- A child of four or more uses this to gather toy treats from a hard floor, carry them and tip them into a hand.
- Treats: nine hard balls, 9 mm across and 0.3 g each. All nine should lie in it at once and stay in while it is carried level or tilted back.
- Between games it stands on a shelf or the floor with the treats in it, so it must rest flat without tipping.
- It is held in one small hand, with the fingers clear of the floor.
- It is loose in the set and mates with nothing else.
- It will be dropped and stepped on. No sharp edges or points.
- 200,000 a year, at the lowest cost: one piece, and a tool without slides.

Nine balls in one layer take 27 x 27 mm, so a floor of about 45 x 31 mm inside holds them with room to roll. The bowl measures about 51 x 38 mm over its rim, with well-rounded corners and sides that lean 10 degrees. It leaves the mould easily and has no corners to trap a ball.

The rim slopes at 16 degrees, from about 2.6 mm at the front to 17 at the back. A front lip of 5.0 mm would be slightly higher than a ball's centre at 4.5 mm, so the child would have to tip the scoop and sweep the balls in by hand. At 2.6 mm a hand can roll the balls in while the scoop lies flat, and the lip, which rises to 2.9 mm at its rounded inner edge, still stands 1.2 mm above the inside floor, which holds them when it is carried level. The deep end keeps the balls when the scoop is tilted back.

The grip continues the rim's slope for 40 mm, which lifts its end about 26 mm off the floor for the fingers. It is 14 mm wide and 2.6 thick, with a 5 mm hole. Its top lies 0.1 mm under the rim, so that the rim's rounding runs on over its root.

PP bends underfoot where a brittle plastic would crack. Walls are 1.7 mm. The mould parts along the slanting rim, so bowl and grip need no slide.

The edges of the rim, the grip, the hole and the bowl's underside are all rounded to 0.5 mm. Left sharp, they would miss the brief for a toy that gets stepped on, and at the back the rim's outer edge would be only 64 degrees. The parting line lies where the rim's outer rounding is widest.

CAD program (CadQuery, mm):

```python
"""Scoop. A shovel whose deep end stores the treats."""

import cadquery as cq

SCOOP_SIZE = (56, 42)
SCOOP_H = 24
SCOOP_CORNER = 12
SCOOP_TAPER = 10
SCOOP_LIP, SCOOP_SLOPE, SCOOP_GRIP, SCOOP_WALL = 1.5, 16, (40, 14, 2.6), 1.7
SCOOP_ROUND, SCOOP_STEP = 0.5, 0.1  # the edges' radius; how far the grip lies under the rim, whose rounding runs on over it


def scoop_plan(inset):
    return (
        cq.Sketch()
        .rect(SCOOP_SIZE[0] - 2 * inset, SCOOP_SIZE[1] - 2 * inset)
        .vertices()
        .fillet(SCOOP_CORNER - inset)
    )


def sink(inset, floor):
    """A block that narrows from the scoop's mouth to its floor."""
    mouth = cq.Plane(origin=(0, 0, SCOOP_H), xDir=(1, 0, 0), normal=(0, 0, -1))
    return cq.Workplane(mouth).placeSketch(scoop_plan(inset)).extrude(SCOOP_H - floor, taper=SCOOP_TAPER)


(reach, width, thickness), back = SCOOP_GRIP, SCOOP_SIZE[0] / 2
scoop_rim = cq.Plane.XY(origin=(-back, 0, SCOOP_LIP)).rotated((0, -SCOOP_SLOPE, 0))
rim_face = cq.selectors.DirectionMinMaxSelector(scoop_rim.zDir, True)

bowl = sink(0, 0).cut(cq.Workplane(scoop_rim).rect(400, 400).extrude(100))
bowl = bowl.faces("<Z").add(bowl.faces(rim_face)).edges().fillet(SCOOP_ROUND)  # the underside, and the rim's outer edge

# its inner end is cut away with the bowl's hollow
grip = (
    cq.Workplane("XY", origin=(back + (reach - width) / 2, 0, 0))
    .box(reach + width, width, 2 * SCOOP_H, centered=(True, True, False))
    .edges("|Z")
    .fillet(width / 2 - 1)
    .intersect(
        cq.Workplane(scoop_rim)
        .workplane(offset=-SCOOP_STEP - thickness)
        .rect(400, 400)
        .extrude(thickness)
    )
    .cut(cq.Workplane("XY", origin=(back + reach - width / 2, 0, 0)).circle(5 / 2).extrude(2 * SCOOP_H))
)
grip = grip.faces(cq.selectors.ParallelDirSelector(scoop_rim.zDir)).edges().fillet(SCOOP_ROUND)

scoop = bowl.union(grip).cut(sink(SCOOP_WALL, SCOOP_WALL))
inner_edges = [edge for wire in scoop.faces(rim_face).val().innerWires() for edge in wire.Edges()]
result = scoop.newObject(inner_edges).fillet(SCOOP_ROUND)  # the rim's inner edge
```
